We need a cover for the electronics on top of a hexacopter's frame, 500 a year. It lifts off by hand before the arms fold.

Datum: top face of the deck, at the craft's centre.
- Keep 30 mm clear above the deck on the centre line, from 100 mm forward to 120 mm aft.
- The front of the deck, and of a like plate 33.6 mm lower, lies within straight lines through these points on each side: 26 mm out and 302 forward, 60 out and 276 forward, 88 out and 240 forward, 116 out and 185 forward, 128 out and 135 forward, 134 out and 64 forward.
- Two rubber grommets for 11 mm holes sit on the centre line, 9 and 192 mm aft. A 3 mm lead with a small plug passes 26 mm left, 4 mm aft.
- A 10 mm thick rib will be bonded inside, 244 mm forward.
- Six 30 mm arms leave below it, axes 17.8 mm under the deck. On each side they start 34 mm out and 229 forward, 65 out and 163 forward, 108 out and 97 forward. They head 40° ahead of abeam, 23° aft and 76.5° aft.
- Propeller discs of 394 mm turn 27 mm above the deck, centred 225 mm out and 390 forward.

It flies outdoors. Large mould tools are out of reach.

A cover over half a metre long at 500 a year doesn't pay for an injection tool, so I vacuum form it in ABS over one mould, then drill, rout and paint it.

The skin is 1.1 mm. Its raised crown and the groove round it stiffen it without added weight. The nose narrows to pass between the two propeller discs. The skirt runs down with draft, so the shell lifts off its mould, and it ends 35 mm below the deck at the nose.

From there the edge follows the arms. A notch on each side clears the top of the front arm by 1.4 mm. Behind it the edge steps up over the middle and rear arms, and again towards the tail.

Two 11 mm holes take the grommets and an 8 mm hole passes the lead's plug. The rib is bonded to the plain inner face, so the forming needs no bosses.

The part in CadQuery (millimetres):

```python
"""Canopy. The nose points to -y and the craft's left to +x; z counts from the ground, and the deck's top face lies at DECK_Z = 333.8."""

import math
import cadquery as cq

ARM_D = 30
ARM_Z = 316
SADDLE_T = 0.8
PLATE_T = 2
BAY_H = ARM_D + 2 * SADDLE_T
ROOF_Z = ARM_Z + BAY_H / 2
DECK_Z = ROOF_Z + PLATE_T
CANOPY_ROWS = [(-336, 4, 3, 2.4, 0), (-332, 19, 44, 2.4, 2), (-319, 45, 61, 2.8, 5), (-275, 79, 82, 3.3, 9), (-210, 119, 95, 3.1, 10), (-135, 152, 100, 2.7, 6), (-50, 134, 104, 2.7, 1.5),
               (40, 104, 101, 2.7, 1), (130, 86, 95, 2.7, 1), (205, 66, 87, 2.7, 1), (252, 42, 80, 2.7, 0), (268, 20, 54, 2.6, 0), (273, 4, 3, 2.4, 0)]
CANOPY_BASE, CANOPY_WALL = 284, 1.1
COCKPIT_Y, COCKPIT_HALF, COCKPIT_FORE, COCKPIT_AFT, COCKPIT_RISE = -160, 64, 136, 360, 18
CANOPY_RIM = 299  # the skirt runs down with draft and doesn't tuck under
CANOPY_EDGE = [(-281.8, CANOPY_BASE, 0), (-281.8, 322, 12), (-272, 332.4, 7), (-260, 332.4, 7), (-254.5, 324, 9), (-254.5, CANOPY_BASE, 0), (-155, CANOPY_BASE, 0), (-149, 330, 30), (-112, 345, 50),
               (18, 344, 14), (10, 369.5, 6), (125, 364, 200), (190, 357, 200), (285, 357, 0)]  # seen from the side, as y, z, corner radius
POST_Y = 192
MAST_Y = 9
GROMMET_HOLE = 11
GPS_LEAD = (26, 4)


def outline(points, plane="XY"):
    """A closed wire through corners (x, y) or (x, y, radius), the first one sharp."""
    wire = cq.Workplane(plane).moveTo(*points[0][:2])
    for before, here, after in zip(points, points[1:], points[2:] + points[:1]):
        p, radius = cq.Vector(*here[:2]), here[2] if len(here) > 2 else 0
        if not radius:
            wire = wire.lineTo(p.x, p.y)
            continue
        a, b = (cq.Vector(*before[:2]) - p).normalized(), (cq.Vector(*after[:2]) - p).normalized()
        half = a.getAngle(b) / 2
        back = radius / math.tan(half)
        start, end = p + a * back, p + b * back
        middle = p + (a + b).normalized() * (radius / math.sin(half) - radius)
        wire = wire.lineTo(start.x, start.y).threePointArc((middle.x, middle.y), (end.x, end.y))
    return wire.close()


def blend(rows, s):
    """The row at s (0 to 1) on the cubic B-spline that the rows steer."""
    padded = [[2 * a - b for a, b in zip(rows[0], rows[1])], *rows, [2 * a - b for a, b in zip(rows[-1], rows[-2])]]
    k = min(max(int(s * (len(rows) - 1)), 0), len(rows) - 2)
    t = s * (len(rows) - 1) - k
    weights = ((1 - t) ** 3, 3 * t**3 - 6 * t * t + 4, -3 * t**3 + 3 * t * t + 3 * t + 1, t**3)
    return [sum(w * v for w, v in zip(weights, column)) / 6 for column in zip(*padded[k:k + 4])]


def canopy_point(s, t, inset=0):
    """The skin at s from nose to tail and t from side to side, or that far under it."""
    if inset:
        normal = (canopy_point(s, t + 0.004) - canopy_point(s, t - 0.004)).cross(canopy_point(s + 0.002, t) - canopy_point(s - 0.002, t))
        return canopy_point(s, t) - normal.normalized() * inset
    y, half, high, full, groove = blend(CANOPY_ROWS, s)
    across, up = -math.cos(math.pi * t), math.sin(math.pi * t)
    reach = (abs(across) ** full + abs(up) ** full) ** (-1 / full)
    x = half * reach * across
    out = (x / COCKPIT_HALF) ** 2 + (((COCKPIT_Y - y) / COCKPIT_FORE) ** 3.2 if y < COCKPIT_Y else ((y - COCKPIT_Y) / COCKPIT_AFT) ** 2)
    cockpit = COCKPIT_RISE * math.log1p(math.exp(14 * (1 - out))) / 14 - groove * math.exp(-(((out - 1) / 0.38) ** 2))
    return cq.Vector(x, y, CANOPY_BASE + reach * up * (high + cockpit))


def canopy_body(inset=0):
    """The solid under the canopy's skin, or under its inner face."""
    sections = []
    for i in range(61):
        points = [canopy_point(i / 60, j / 44, inset) for j in range(45)]
        if i in (0, 60):
            points = [cq.Vector(p.x, points[22].y, p.z) for p in points]
        points[0], points[-1] = (cq.Vector(p.x, p.y, CANOPY_BASE) for p in (points[0], points[-1]))
        sections.append(cq.Wire.assembleEdges([cq.Edge.makeSpline(points, parameters=list(range(45))), cq.Edge.makeLine(points[-1], points[0])]))
    return cq.Solid.makeLoft(sections)


def canopy_side():
    """What is kept of the formed shell, seen from the side."""
    return outline([(-350, CANOPY_BASE)] + CANOPY_EDGE + [(CANOPY_EDGE[-1][0], 430), (-350, 430)], "YZ")


above_rim = cq.Workplane("XY", origin=(0, 0, CANOPY_RIM)).rect(400, 1000).extrude(200)
holes = (
    cq.Workplane("XY", origin=(0, 0, DECK_Z))
    .pushPoints([(0, POST_Y), (0, MAST_Y)])
    .circle(GROMMET_HOLE / 2)
    .moveTo(*GPS_LEAD)
    .circle(4)
    .extrude(100)
)
canopy = (
    canopy_side()
    .extrude(170, both=True)
    .intersect(above_rim)
    .intersect(cq.Workplane(obj=canopy_body()), clean=False)
    .cut(cq.Workplane(obj=canopy_body(CANOPY_WALL)), clean=False)
    .cut(holes)
)

result = canopy
```
